- The only button on the back of a prosthetic hand. The wearer finds it by touch and presses it with the other hand.
- Heights are measured outward from the circuit board's surface.
- The switch's top is at 2.1 mm.
- The housing, of sintered nylon, has an oval opening, 13.0 × 18.2 mm. Behind it, a flat seat faces the board at 4.6 mm, with about 2.3 mm of width all round.
- The housing's outer surface is at about 6.8 mm, with a rim round the opening 0.5 mm higher.
- Sweat, rain spots and wiping must not get in here. -10 to 45 °C.
- 300 a year, with little money for tooling.

Sealing and movement both come from one piece of rubber, so there is no separate spring, cap or gasket. EPDM stands sweat, weather and the cold end of the range. A simple two-part press mould makes it, since the shape has no undercuts.

The cap is an oval of 12.6 × 17.8 mm, 0.2 mm clear of the opening all round, so it doesn't bind. It stands about 0.3 mm above the housing's surface, just below the rim round the opening, and its edge is rounded by 0.6 mm: enough to feel, too little to catch on a sleeve.

Behind the opening a flange 0.9 mm thick runs 2 mm out under the seat. Its outer 1 mm is bonded there, which closes the gap and keeps the button from being pulled out. Inside the bond, the flange has a groove in the face toward the board, from the cap's outline 1 mm outward and 0.6 mm deep, which leaves a web of 0.3 mm for the cap to sink on. A plain flange, bonded up to the opening, leaves a free ring only 0.2 mm wide and 0.9 mm thick. To shear that by 0.2 mm takes about 43 N (48 mm round, shear modulus about 1 MPa), so a press only bows the middle of the cap, and each one peels the bond.

A Ø3 plunger in the middle ends 2.0 mm below the seat, 0.5 mm above the switch. The gap is there to keep the switch free at rest, and 0.2 mm is too little for that: the sintered housing can be 0.3 mm out, and the moulded rubber another 0.15 mm. With the thin web, a press on the cap still closes the switch: to shear the web (51 mm round) by 0.5 mm takes up to 8 N, and 15 N at the widest gap of 0.95 mm, plus the switch's own force.

CAD program (CadQuery, mm):

```python
"""Button, placed as in the hand: -Y points outward, and the circuit board's surface lies at y = -15."""

import cadquery as cq

BOARD_Y = -14
BOARD_T = 1
BUTTON_AT = (1, 63)
BUTTON = (6.3, 8.9)
BUTTON_SEAT = -19.6
SWITCH_H = 2.1
SWITCH_GAP = 0.5  # housing and rubber can be 0.45 out together
WEB_W, WEB_T = 1, 0.3  # the cap sinks on this web; the flange is bonded only outside it
CROWN = -21.845  # y of the back of the hand at the button's centre


def plane_at(y):
    return cq.Workplane("XZ", origin=(BUTTON_AT[0], y, BUTTON_AT[1]))


def oval(y, more):
    return plane_at(y).ellipse(BUTTON[0] + more, BUTTON[1] + more)


button = oval(BUTTON_SEAT, 0).extrude(BUTTON_SEAT - CROWN + 0.3).faces("<Y").edges().fillet(0.6)
button = button.union(oval(BUTTON_SEAT, 2).extrude(-0.9))  # sealing flange
button = button.cut(oval(BUTTON_SEAT + WEB_T, WEB_W).extrude(-1))  # the groove that leaves the web
button = button.union(oval(BUTTON_SEAT + WEB_T, 0).extrude(-(0.9 - WEB_T)))  # the cap's foot, inside the groove
button = button.union(plane_at(BUTTON_SEAT).circle(3 / 2).extrude(-(BOARD_Y - BUTTON_SEAT - BOARD_T - SWITCH_H - SWITCH_GAP)))

result = button
```
